- Carries a servo motor on its machine, and holds the front bearing and brake.
- Datum: mounting face, z rearward; x right, y up from behind.
- Machine: pilot 80 j6, 3 mm high; four 7 mm holes on a 100 mm circle. A customer's hub may reach z 0.
- Bearing 40 x 12 mm at z 5 to 17, held both ways without play, even at 100 °C. Its shaft circlip goes in from the front and needs 26 mm.
- Closing ring 32.06 x 2.5 mm, front at z 1.
- Housing 80 mm square, each corner recessed 10 mm to clear the machine's bolts, face at z 7, bore 76 x 9 mm; M4 threads at (±36, ±25.5), 3 mm dowel at (25.5, −36).
- Brake 60 mm across, face at z 21, spigot 39.95 x 1.5 mm; M4 threads on a 52 mm circle at 40, 140, 270°; screws from the front, each with a sealing washer 7 x 1 mm under its head.
- Bearing load 428 N across, 187 N forward; motor torque 9.2 Nm.
- IP64. 6,000 a year.

Ribs, bosses and hub in one piece at 6,000 a year suit a die casting in A380. Faces and fits are then turned, with bearing seat and housing spigot in one chucking so they share an axis.

The plate is 90 mm square and 7 mm thick. Inside the pilot the web starts at z 1, so a customer's hub pushed to z 0 runs free. The web is 4 mm thick. Six ribs tie the bearing hub to the spigot, three of them at the brake's screw bosses.

The bearing seat is 39.98 mm, a light press. Behind it, a groove with a 15 degree flank takes a bevelled ring that wedges the bearing against its shoulder. An O-ring groove in the seat stops the outer ring creeping when the aluminium has grown. The 29 mm throat lets the circlip through.

A second O-ring groove, on the spigot, seals the housing. The housing screws lie outside that seal. The brake screws lie inside it, so the washers under their heads close their holes.

CAD program (build123d, mm):

```python
"""Flange."""

from functools import cache
from math import cos, radians, sin, tan
from build123d import *

FLANGE_W, FLANGE_T, FLANGE_CORNER_D = 90, 7, 118
BOLT_CIRCLE, BOLT_D = 100, 7  # DIN 42948 form A
PILOT_D, PILOT_H, PILOT_BORE = 80, 3, 72  # DIN 42948 form A, 80 j6
LEAD_IN = 0.5
SPIGOT_PLAY = 0.03
STOCK = 0.5  # on cast faces that are machined
DRAFT_OUT, DRAFT_IN, CAST_R, BLEND_R = 1.5, 3, 1, 0.6
FRONT_THREAD = 4
CLEARANCE = {2.5: 2.7, 3: 3.4, 4: 4.5}
DOWEL_HOLE = 3.05
FRONT_SEAT_D = 76
FLANGE_SCREWS = (72, 51)
FLANGE_DOWEL = (25.5, -36)
FLANGE_RECESS = 1  # web and gap ring lie behind the shaft's shoulder, so that a hub pushed home runs free
FLANGE_WEB, FLANGE_HUB_D, FLANGE_HUB_END = 5, 49, 21
FLANGE_SPIGOT_L, FLANGE_SPIGOT_BORE = 8, 68
FLANGE_RIB_W, FLANGE_RIB_END = 2.5, 13
SEAL_GROOVE_W = 2.1
SEAL_GROOVE_DEPTH = 1.2
FLANGE_SEAL_Z = 11
FLANGE_SEAL_D = FRONT_SEAT_D - 2 * SEAL_GROOVE_DEPTH
GAP_RING_D = 32
GAP_RING_T = 2.5
THROAT_D = 29
GAP_RING_END = FLANGE_RECESS + GAP_RING_T
HEAD_BORE, FLANGE_SCREW_Z, BRAKE_SCREW_Z = 7.5, 4.3, 7.5
BRAKE_CIRCLE, BRAKE_BOSS_D = 52, 11
BRAKE_SCREW_ANGLES, PLAIN_RIB_ANGLES = (40, 140, 270), (90, 205, 335)  # uneven, so that the brake fits only one way round
FRONT_BEARING, FRONT_BEARING_Z = (17, 40, 12, 24.4), 5  # 6203-2RS C3, fixed
FRONT_BEARING_END = FRONT_BEARING_Z + FRONT_BEARING[2]
SEAT_GRIP = 0.02
FRONT_CREEP_Z = FRONT_BEARING_Z + FRONT_BEARING[2] / 2
FRONT_CREEP_GROOVE_D = FRONT_BEARING[1] + 2 * SEAL_GROOVE_DEPTH
BORE_RING = (42.5, 1.75, 3.9)  # for a bore of 40
BORE_RING_BEVEL, BORE_GROOVE_D, BORE_GROOVE_LEAD = 15, 43.5, 0.3  # it spreads on its bevel until it clamps the outer ring on its shoulder: 0.13 of take-up either way
LOW = (Align.CENTER, Align.CENTER, Align.MIN)


def slope(angle):
    return tan(radians(angle))


def polar(r, angle):
    return r * cos(radians(angle)), r * sin(radians(angle))


def corners(spacing):
    return [(sx * spacing[0] / 2, sy * spacing[1] / 2) for sx, sy in ((1, 1), (-1, 1), (-1, -1), (1, -1))]


BRAKE_SCREWS = [polar(BRAKE_CIRCLE / 2, angle) for angle in BRAKE_SCREW_ANGLES]


def outline(points, plane=Plane.XY):
    """A closed sketch through points; a third number rounds that corner."""
    flat = [p[:2] for p in points]
    if sum(a[0] * b[1] - a[1] * b[0] for a, b in zip(flat, flat[1:] + flat[:1])) < 0:
        flat.reverse()
    with BuildSketch(plane) as sketch:
        Polygon(*flat, align=None)
        for x, y, r in (p for p in points if len(p) == 3):
            fillet(sketch.vertices().sort_by_distance((x, y, 0))[0], r)
    return sketch.sketch


def section(points):
    """The half section (radius, z) of a round piece."""
    return outline(points, Plane.XZ)


def ring_section(bore, outside, z0, z1, edge=0.0):
    """The half section of a ring, its four edges chamfered by edge."""
    a, b = bore / 2, outside / 2
    if not edge:
        return section([(a, z0), (b, z0), (b, z1), (a, z1)])
    return section([(a + edge, z0), (b - edge, z0), (b, z0 + edge), (b, z1 - edge), (b - edge, z1), (a + edge, z1), (a, z1 - edge), (a, z0 + edge)])


def inside_corners(part):
    """The sharp edges at which two faces of a casting meet in a valley."""
    solid, meeting, valleys = part.solid(), {}, []
    for face in solid.faces():
        for edge in face.edges():
            meeting.setdefault(edge, []).append(face)
    for edge, faces in meeting.items():
        middle = edge.position_at(0.5)
        a, b = faces[0].normal_at(middle), faces[-1].normal_at(middle)
        if a.get_angle(b) > 10 and solid.is_inside(middle + (a - b).normalized() * 0.05):
            valleys.append(edge)
    return valleys


@cache
def flange_casting():
    """The flange as it leaves the die, parted at the back of its plate."""
    out, inside = slope(DRAFT_OUT), slope(DRAFT_IN)
    parting, spigot_end, hub_end = FLANGE_T + STOCK, FLANGE_T + FLANGE_SPIGOT_L + STOCK, FLANGE_HUB_END + STOCK
    pilot, spigot, seat = PILOT_D / 2 + STOCK, FRONT_SEAT_D / 2 + STOCK, FRONT_BEARING[1] / 2 - STOCK / 2
    with BuildPart() as casting:
        with BuildSketch(Plane.XY.offset(parting)):
            Rectangle(FLANGE_W, FLANGE_W)
            Circle(FLANGE_CORNER_D / 2, mode=Mode.INTERSECT)
        extrude(amount=-(FLANGE_T + 2 * STOCK), taper=DRAFT_OUT)
        Cylinder(PILOT_D / 2 - 2, 4 * FLANGE_T, mode=Mode.SUBTRACT)
        revolve(section([
            (GAP_RING_D / 2 - STOCK, FLANGE_RECESS), (PILOT_BORE / 2, FLANGE_RECESS, CAST_R), (PILOT_BORE / 2 + 0.3, -PILOT_H - STOCK), (pilot - 0.2, -PILOT_H - STOCK), (pilot, -STOCK),
            (spigot, parting), (spigot - FLANGE_SPIGOT_L * out, spigot_end), (FLANGE_SPIGOT_BORE / 2 + (spigot_end - FLANGE_WEB) * inside, spigot_end),
            (FLANGE_SPIGOT_BORE / 2, FLANGE_WEB, 1.5), (FLANGE_HUB_D / 2, FLANGE_WEB, 1.5), (FLANGE_HUB_D / 2 - (hub_end - FLANGE_WEB) * inside, hub_end),
            (seat, hub_end), (seat - 0.65, FRONT_BEARING_Z + STOCK, CAST_R), (THROAT_D / 2 - STOCK, FRONT_BEARING_Z + STOCK), (THROAT_D / 2 - STOCK - 0.3, GAP_RING_END - STOCK),
            (GAP_RING_D / 2 - STOCK - 0.3, GAP_RING_END - STOCK)]), Axis.Z)
        with BuildSketch(Plane.XY.offset(FLANGE_WEB - 1)):
            with Locations(*[Rotation(0, 0, a) for a in BRAKE_SCREW_ANGLES + PLAIN_RIB_ANGLES]), Locations(((FLANGE_HUB_D + FLANGE_SPIGOT_BORE) / 4, 0)):
                Rectangle((FLANGE_SPIGOT_BORE - FLANGE_HUB_D) / 2 + 4.5, FLANGE_RIB_W + 1)
        extrude(amount=FLANGE_RIB_END - FLANGE_WEB + 1, taper=DRAFT_IN)
        with Locations(*BRAKE_SCREWS):
            with Locations((0, 0, FLANGE_WEB - 1)):
                Cone(BRAKE_BOSS_D / 2 + 0.3, BRAKE_BOSS_D / 2 - 0.7, hub_end - FLANGE_WEB + 1, align=LOW)
            Cone(HEAD_BORE / 2 - 0.2, HEAD_BORE / 2 - 0.7, BRAKE_SCREW_Z - STOCK, align=LOW, mode=Mode.SUBTRACT)
            with Locations((0, 0, BRAKE_SCREW_Z - STOCK)):
                Cone(1.4, 2.1, hub_end - BRAKE_SCREW_Z + STOCK, align=LOW, mode=Mode.SUBTRACT)
        fillet(inside_corners(casting.part), BLEND_R)
    return casting.part


def flange_front_cut():
    """The turned line of the flange's front: pilot and mounting face."""
    r = PILOT_D / 2
    return [(PILOT_BORE / 2 - 1, -PILOT_H), (r - LEAD_IN, -PILOT_H), (r, LEAD_IN - PILOT_H), (r, 0), (FLANGE_CORNER_D / 2 + 1, 0)]


def flange_back_cut():
    """The turned line of the flange's back: spigot and housing face."""
    r, end = (FRONT_SEAT_D - SPIGOT_PLAY) / 2, FLANGE_T + FLANGE_SPIGOT_L
    return [(FLANGE_SPIGOT_BORE / 2 - 0.5, end), (r - LEAD_IN, end), (r, end - LEAD_IN), (r, FLANGE_T), (FLANGE_CORNER_D / 2 + 1, FLANGE_T)]


def flange_bearing_cut():
    """The bored line from the hub's face: bearing seat, shoulder and throat."""
    r = (FRONT_BEARING[1] - SEAT_GRIP) / 2
    return [(r + LEAD_IN, FLANGE_HUB_END), (r, FLANGE_HUB_END - LEAD_IN), (r, FRONT_BEARING_Z), (THROAT_D / 2, FRONT_BEARING_Z), (THROAT_D / 2, 1)]


def flange_gap_cut():
    """The bored line from the front: seat of the gap ring."""
    r = GAP_RING_D / 2
    return [(r + LEAD_IN, FLANGE_RECESS), (r, FLANGE_RECESS + LEAD_IN), (r, GAP_RING_END), (THROAT_D / 2 - 1, GAP_RING_END)]


def bore_ring_bevel(r):
    """Where the bevel of the bore ring and of its groove lies at that radius."""
    return FRONT_BEARING_END + BORE_RING[1] - (r - FRONT_BEARING[1] / 2) * slope(BORE_RING_BEVEL)


@cache
def make_flange():
    far = FLANGE_CORNER_D / 2 + 1
    with BuildPart() as flange:
        add(flange_casting())
        front, back, bore, gap = flange_front_cut(), flange_back_cut(), flange_bearing_cut(), flange_gap_cut()
        revolve(section([*front, (far, -2 * PILOT_H), (front[0][0], -2 * PILOT_H)]), Axis.Z, mode=Mode.SUBTRACT)
        revolve(section([*back, (far, FLANGE_HUB_END), (back[0][0], FLANGE_HUB_END)]), Axis.Z, mode=Mode.SUBTRACT)
        split(bisect_by=Plane.XY.offset(FLANGE_HUB_END), keep=Keep.BOTTOM)
        revolve(section([*bore, (0, bore[-1][1]), (0, FLANGE_HUB_END)]), Axis.Z, mode=Mode.SUBTRACT)
        revolve(section([*gap, (0, GAP_RING_END), (0, FLANGE_RECESS)]), Axis.Z, mode=Mode.SUBTRACT)
        mouth, floor, wall = FRONT_BEARING[1] / 2 - 1, BORE_GROOVE_D / 2, FRONT_BEARING_END - BORE_GROOVE_LEAD
        revolve(section([(mouth, wall), (floor, wall), (floor, bore_ring_bevel(floor)), (mouth, bore_ring_bevel(mouth))]), Axis.Z, mode=Mode.SUBTRACT)
        revolve(ring_section(THROAT_D, FRONT_CREEP_GROOVE_D, FRONT_CREEP_Z - SEAL_GROOVE_W / 2, FRONT_CREEP_Z + SEAL_GROOVE_W / 2), Axis.Z, mode=Mode.SUBTRACT)
        revolve(ring_section(FLANGE_SEAL_D, PILOT_D, FLANGE_SEAL_Z - SEAL_GROOVE_W / 2, FLANGE_SEAL_Z + SEAL_GROOVE_W / 2), Axis.Z, mode=Mode.SUBTRACT)
        with PolarLocations(BOLT_CIRCLE / 2, 4, 45):
            Hole(BOLT_D / 2)
        with Locations(Plane.XY.rotated((180, 0, 0))), Locations(*corners(FLANGE_SCREWS)):
            CounterBoreHole(CLEARANCE[FRONT_THREAD] / 2, HEAD_BORE / 2, FLANGE_SCREW_Z)
        with Locations(*BRAKE_SCREWS):
            Hole(CLEARANCE[FRONT_THREAD] / 2)
            Cylinder(HEAD_BORE / 2, BRAKE_SCREW_Z, align=LOW, mode=Mode.SUBTRACT)
        with Locations(FLANGE_DOWEL):
            Hole(DOWEL_HOLE / 2)
    return flange.part


result = make_flange()
```
